- Top plate of a spin coater: beds the rim of the bowl, which stands on the spindle housing, and carries the glass lid and its hinge.
- Datum: spindle axis, y rearwards, depths from the top.
- Lid: glass 215 x 6 mm, flush. Under it: seal 2.9 mm, bowl rim 0.91 mm (216 mm across), gasket 2.1 mm, with a 7 mm gap that lets spills through.
- Bowl body: 202 mm across. Drips must fall into a tray's 210 mm mouth; solvent spills run down round the rim.
- Cover below: flat, 274 mm wide, y -129 to 127; M4 screws from below at x ±108, y ±98, through 1 mm spacers.
- Hinge shoe: tongue 42 mm wide, 8 mm deep; ears behind y 118, reaching 14 mm down; M5 screws at x ±36, 7.5 mm down.
- Worst load: 50 N on the open lid's handle, 0.22 m from the hinge.
- Hall sensors, 5 mm, under the handle's magnets: x ±9, y -114, 1 mm down. Handle rest: M2 at x ±17.5, y -115.5.
- 300 yearly.

Lid, seal, rim and gasket add up to 6 + 2.9 + 0.91 + 2.1 = 11.9 mm. A 14 mm plate takes that recess and keeps a ledge 2.1 mm thick and 6 mm wide under the bowl.

The recess is 218 mm wide, so spills find a 1 mm slot round the rim. The opening is 206 mm: the bowl passes with 2 mm all round, and drips land 2 mm inside the tray's mouth.

50 N at 0.22 m is 11 N m; the ears tip about their lower edge, 6.5 mm below the screws, so each M5 carries 11 / 0.0065 / 2 = 0.85 kN. It has 10.5 mm of thread, and the hole ends 1.7 mm short of the recess.

Aluminium 6061-T6 mills quickly and lets the magnets' field through, where steel would divert it. The sensor bores come from below and leave a 1 mm roof, so no liquid enters. The plate is powder-coated; its threads, the sensor bores and the rear face under the hinge's ears are masked, as a coat of 0.06 mm or more would close the bores' 0.1 mm of play and creep under the M5 screws' load.

CAD program (build123d, mm):

```python
"""Deck. The origin lies on the spindle axis, in the plate's underside, with z up; COVER_TOP, DECK_Z, SHOE_Z and the z of SHOE_SCREWS are heights above the bench."""

import math
from build123d import *

def tan(angle):
    return math.tan(math.radians(angle))


def on_corners(width, depth, x=0, y=0):
    return [(x + i * width / 2, y + j * depth / 2) for j in (-1, 1) for i in (-1, 1)]


DOWN = (0, 0, -1)
RIGHT = (1, 0, 0)
AFT = (0, 1, 0)
ABOVE = (Align.CENTER, Align.CENTER, Align.MIN)
G18 = 9.728  # G1/8, ISO 228
TAP_DRILL = {2: 1.6, 3: 2.5, 4: 3.3, 5: 4.2, G18: 8.8}
COVER_TOP = 218
DECK_W, DECK_D, DECK_R, DECK_T, DECK_GAP = 266, 236, 6, 14, 1
DECK_Z = COVER_TOP + DECK_GAP
DECK_SCREWS = on_corners(216, 196)
DECK_THREAD, SHOE_THREAD, REST_THREAD = (4, 9, 11), (5, 10.5, 12), (2, 6, 8)
RECESS_D, OPENING_D, DECK_EDGE_R, RECESS_CHAMFER = 218, 206, 1.5, 1.5
LID_T = 6
LID_SEAL_ROOM = 2.9
BOWL_T = 0.91
BOWL_GASKET_ROOM = 2.1
RECESS_DEEP = LID_T + LID_SEAL_ROOM + BOWL_T + BOWL_GASKET_ROOM
HINGE_W = 42
SHOE_Z = 225
SHOE_PLAY = 0.2
SHOE_SCREWS = [(i * 36, 225.5) for i in (-1, 1)]
REST_Y = -115.5
REST_SCREWS = [(i * 17.5, REST_Y) for i in (-1, 1)]
SENSORS = [(i * 9, -114) for i in (-1, 1)]
SENSOR_D = 5
SENSOR_UNDER = 1
GLUE_PLAY = 0.1


def outline(*corners):
    """A face through corners (u, v); a third number rounds that corner."""
    face = Face(Wire.make_polygon([c[:2] for c in corners]))
    for u, v, radius in (c for c in corners if len(c) == 3):
        face = face.fillet_2d(radius, [face.vertices().sort_by_distance((u, v, 0))[0]])
    return face if face.normal_at().Z > 0 else -face


def turned(*corners):
    """A half section through corners (diameter, z), to revolve about Z."""
    return Plane.XZ * outline(*((c[0] / 2, *c[1:]) for c in corners))


def tapped(size, depth, drill_depth):
    """A blind thread down from z = 0, with its core hole."""
    core = TAP_DRILL[size]
    section = turned((0, 0), (size, 0), (size, -depth), (core, -depth), (core, -drill_depth), (0, -drill_depth - core / 2 / tan(59)))
    return Solid.revolve(section, 360, Axis.Z)


def facing(point, way, x_dir=None):
    """The place at point whose z runs along way."""
    return Plane(point, x_dir=x_dir or (AFT if way[0] else RIGHT), z_dir=way).location


with BuildPart() as deck:
    with BuildSketch():
        RectangleRounded(DECK_W, DECK_D, DECK_R)
    extrude(amount=DECK_T)
    fillet(deck.edges().group_by(Axis.Z)[-1], DECK_EDGE_R)
    with Locations((0, 0, DECK_T)):
        CounterBoreHole(OPENING_D / 2, RECESS_D / 2, RECESS_DEEP)
    chamfer(deck.faces().sort_by(Axis.Z)[-1].inner_wires()[0].edges(), RECESS_CHAMFER)
    # Screws, notch of the hinge's shoe and lid sensors
    with Locations(*[facing((x, y, 0), DOWN) for x, y in DECK_SCREWS]):
        add(tapped(*DECK_THREAD), mode=Mode.SUBTRACT)
    with Locations((0, OPENING_D / 2, SHOE_Z - DECK_Z)):
        Box(HINGE_W + 2 * SHOE_PLAY, DECK_D, DECK_T, align=(Align.CENTER, Align.MIN, Align.MIN), mode=Mode.SUBTRACT)
    with Locations(*[facing((x, DECK_D / 2, z - DECK_Z), AFT) for x, z in SHOE_SCREWS]):
        add(tapped(*SHOE_THREAD), mode=Mode.SUBTRACT)
    with Locations(*[(x, y, DECK_T) for x, y in REST_SCREWS]):
        add(tapped(*REST_THREAD), mode=Mode.SUBTRACT)
    with Locations(*SENSORS):
        Cylinder((SENSOR_D + GLUE_PLAY) / 2, DECK_T - SENSOR_UNDER, align=ABOVE, mode=Mode.SUBTRACT)

result = deck.part
```
